On top of a harvest trolley lies an open rack for two picking crates, end to end. This part is one long side of its frame. Datum: the frame's outer front corner.

- Frame: 1,475 x 410 mm outside, with end bars that meet the sides at the corners. The opposite side has the same section, turned round.
- Crates: 400 mm wide at the rim and 355 mm at the base. A crate may be pushed hard against either side and must not drop through.
- Hold the crates in on the move with a lip of 25 mm or more.
- Supports: two cross channels underneath, 175 mm and 1,270 mm from the front.
- Load: 600 N on this side, spread over 1,200 mm.
- Made in a yearly quantity of 240, for humid air.

A ledge and a lip make an angle section, so the part is sawn from S235 angle bar, 60 x 30 x 3 mm, with the 60 mm leg flat. No other work is needed before welding.

The crate's base decides the ledge. Pushed against one lip, it leaves 410 - 3 - 355 = 52 mm to the frame's far edge. A 50 mm ledge would let it drop; 60 mm still holds 8 mm of it. That is a small margin for a worn crate.

The 30 mm lip is also the beam's height. Between supports 1,095 mm apart the load gives 0.5 x 1,095² / 8 = 75 N m. Nothing holds the angle sideways there, so it bends about its slanted principal axes, and its section modulus falls from 739 to 610 mm³. That makes 75,000 / 610 = 123 MPa, which S235 bears, and a sag of 3.7 mm. The bar also bows outward by 0.9 mm; with the other side's bow this takes up to 2 mm of the crate's 8 mm.

Both ends are mitred at 45°, so the lips run round the corner without a gap. The bar is powder coated with the welded rack.

The part in FreeCAD (millimetres):

```python
"""Rack side, drawn about the middle of its length: z runs along the frame, x inward and y up.

The frame's outer front corner lies on the z axis, 737.5 from the origin; both ends are alike.
"""

import FreeCAD as App
import Part
from FreeCAD import Vector

RACK_Y = (160, 1635)
ANGLE = 30
ANGLE_T = 3
LEDGE_W = 60


def prism(points, direction):
    """The closed outline through points, extruded along direction."""
    return Part.Face(Part.makePolygon(points + points[:1])).extrude(direction)


def angle_bar(half, ledge):
    """Mitred angle along z; its corner lies on the axis, the legs run to +x and +y."""
    corners = [(0, 0), (ledge, 0), (ledge, ANGLE_T), (ANGLE_T, ANGLE_T), (ANGLE_T, ANGLE), (0, ANGLE)]
    bar = prism([Vector(x, y, -half) for x, y in corners], Vector(0, 0, 2 * half))
    # 45 degree mitres at both ends, 1 mm clear of the bar elsewhere
    x0, x1 = -1, ledge + 1
    mitres = prism(
        [
            Vector(x0, -1, -(half - x0)),
            Vector(x1, -1, -(half - x1)),
            Vector(x1, -1, half - x1),
            Vector(x0, -1, half - x0),
        ],
        Vector(0, ANGLE + 2, 0),
    )
    return bar.common(mitres)


RACK_L = RACK_Y[1] - RACK_Y[0]


def make_rack_side():
    return angle_bar(RACK_L / 2, LEDGE_W)


result = make_rack_side()
Part.show(result)
```
